- Forearm and hand of a 360 mm robot, fixed to the elbow servo. The same part should fit left and right: 2,000 a year.
- Datum: elbow axis; x toward the fingers, y along the axis from the servo's middle.
- Servo case: x -10 to 30, 20 mm thick, end faces at y ±20.25. M2 threads in both faces at x 13, 21 and 28, 8 mm to each side of the middle, and one at x 28 on the middle line.
- The upper arm's two plates grip 19 mm discs on the axis, with inner faces at y ±25.25. The hand swings 100° each way between them.
- A lead's plug stands in the servo's side, up to x 6, and must stay reachable.
- It should look like a hand, reach about 80 mm from the axis, and carry 50 g.
- When the robot gets up, 9 N press on the fingertips.

A channel round the servo, mirrored about its own middle, fits both arms. I make it from 1.5 mm 5052-H32, laser-cut and bent.

- The walls stand 40.9 mm apart, 0.2 mm clear of each end face, to allow for the scatter of two bends. They carry all seven case holes a side, so the screws can be shared out as needed. The three next to the web end only 0.3 mm from the bend, which would pull them out of round if they were cut in the flat. So the laser-cut blank leaves them out, and they are drilled to 2.4 mm after bending, through a jig pinned in the wall's other four. The model shows the finished part, with all seven.
- Web and walls start at x 10, clear of the plug, and the walls are cut to a 12.5 mm radius round the discs.
- Beyond the servo the web becomes a palm 36 mm wide. It bends up by 18° and is slotted into five fingers of 6 mm, which stay joined at their ends. There one common tip turns up to a right angle and hooks a load, at x 82.5.
- Each wall runs out into a thumb 8 mm wide.
- At the palm, 9 N x 37.5 mm on 36 x 1.5 mm gives 25 MPa, far below yield.

The model, in build123d:

```python
"""Hand. A channel round the elbow servo, with a thumb on each wall, four slots for the fingers and one bent tip; it serves both hands."""

from build123d import *

T = 1.5
M2_CLEAR = 2.4
CASE_W = 20
CASE_H = 40.5
CASE_R = CASE_W / 2
FACE = CASE_H / 2
NEAR = 13
MID = 21
FAR = 28
ROW = 8
HORN_CLEAR = 12.5
CASE_PLAY = 0.2  # between a servo's case and each wall of its channel, for the scatter of two bends
CHANNEL = FACE + CASE_PLAY
WEB, WALL_EDGE = CASE_R + 1, CASE_R + 0.5  # the inside of the web, and the free edge of the walls
LUG = 10  # where a wall ends beside a horn
PALM_END, THUMB_END, THUMB_W = 45, 60.5, 8
KNUCKLE, KNUCKLE_ANGLE, FINGER_L, TIP_ANGLE, TIP_L = 50, 18, 31, 72, 9.5
FINGERS, FINGER_W, FINGER_GAP, FINGER_ROOT = 5, 6, 1.5, 3
SIDES = (-1, 1)
FIVE_HOLES = [(x, s * ROW) for x in (MID, FAR) for s in SIDES] + [(FAR, 0)]
CASE_HOLES = [(NEAR, s * ROW) for s in SIDES] + FIVE_HOLES


def outline(*corners):
    """A face through the corners; a third number rounds that corner."""
    face = Face(Wire.make_polygon([c[:2] for c in corners]))
    for x, y, radius in (c for c in corners if len(c) > 2):
        face = face.fillet_2d(radius, [face.vertices().sort_by_distance((x, y, 0))[0]])
    return face


def about_x(*half):
    """The outline of this half and its mirror image in the x axis."""
    return outline(*half, *[(x, -y, *r) for x, y, *r in reversed(half) if y])


def holes(points, d):
    with Locations(*points):
        Circle(d / 2, mode=Mode.SUBTRACT)


def fold(plane, at, heading, angle, width, t=T):
    """Adds a bend at an edge of the flat that lies on plane, and gives the plane of the flange beyond it.
    at: the edge's middle; heading: the way out of the flat; a positive angle folds up."""
    edge = Plane(plane.location * Location((*at, 0), (0, 0, heading)))
    pivot = Axis(edge.origin + edge.z_dir * (2 * t if angle > 0 else -t), edge.y_dir * (-1 if angle > 0 else 1))
    corners = [edge.from_local_coords((0, u * width / 2, z)) for u, z in ((-1, 0), (1, 0), (1, t), (-1, t))]
    revolve(Face(Wire.make_polygon(corners)), pivot, abs(angle))
    swing = lambda v: v.rotate(Axis((0, 0, 0), pivot.direction), abs(angle))
    return Plane(pivot.position + swing(edge.origin - pivot.position), swing(edge.x_dir), swing(edge.z_dir))


back, flat, edge = Plane.XY.offset(-WEB - T), CHANNEL - T, WEB - T
palm = FINGERS * (FINGER_W + FINGER_GAP) - FINGER_GAP
thumb = WALL_EDGE - THUMB_W
with BuildPart() as hand:
    with BuildSketch(back):
        add(about_x((LUG, flat), (PALM_END, flat), (PALM_END, palm / 2), (KNUCKLE, palm / 2)))
    extrude(amount=T)
    for s in SIDES:
        wall = fold(back, ((LUG + PALM_END) / 2, s * flat), s * 90, 90, PALM_END - LUG)
        with BuildSketch(wall), Locations((edge, s * (LUG + PALM_END) / 2)):  # about the elbow's axis
            corners = [(-edge, LUG), (-edge, PALM_END), (thumb, PALM_END, 2), (thumb, THUMB_END - THUMB_W / 2), (WALL_EDGE, THUMB_END - THUMB_W / 2), (WALL_EDGE, LUG, 0.5)]
            add(outline(*[(x, -s * y, *r) for x, y, *r in corners]))
            with Locations((WALL_EDGE - THUMB_W / 2, -s * (THUMB_END - THUMB_W / 2))):
                Circle(THUMB_W / 2)
            holes([(0, 0)], 2 * HORN_CLEAR)
            holes([(y, -s * x) for x, y in CASE_HOLES], M2_CLEAR)  # the three next to the web are not in the blank, but drilled after bending
        extrude(amount=T)
    knuckles = fold(back, (KNUCKLE, 0), 0, KNUCKLE_ANGLE, palm)
    with BuildSketch(knuckles):
        Rectangle(FINGER_L, palm, align=(Align.MIN, Align.CENTER))
        with Locations((FINGER_L / 2, 0)), GridLocations(1, FINGER_W + FINGER_GAP, 1, FINGERS - 1):
            SlotOverall(FINGER_L - 2 * FINGER_ROOT, FINGER_GAP, mode=Mode.SUBTRACT)
    extrude(amount=T)
    with BuildSketch(fold(knuckles, (FINGER_L, 0), 0, TIP_ANGLE, palm)):
        add(about_x((0, palm / 2), (TIP_L, palm / 2, 2)))
    extrude(amount=T)

result = hand.part
```
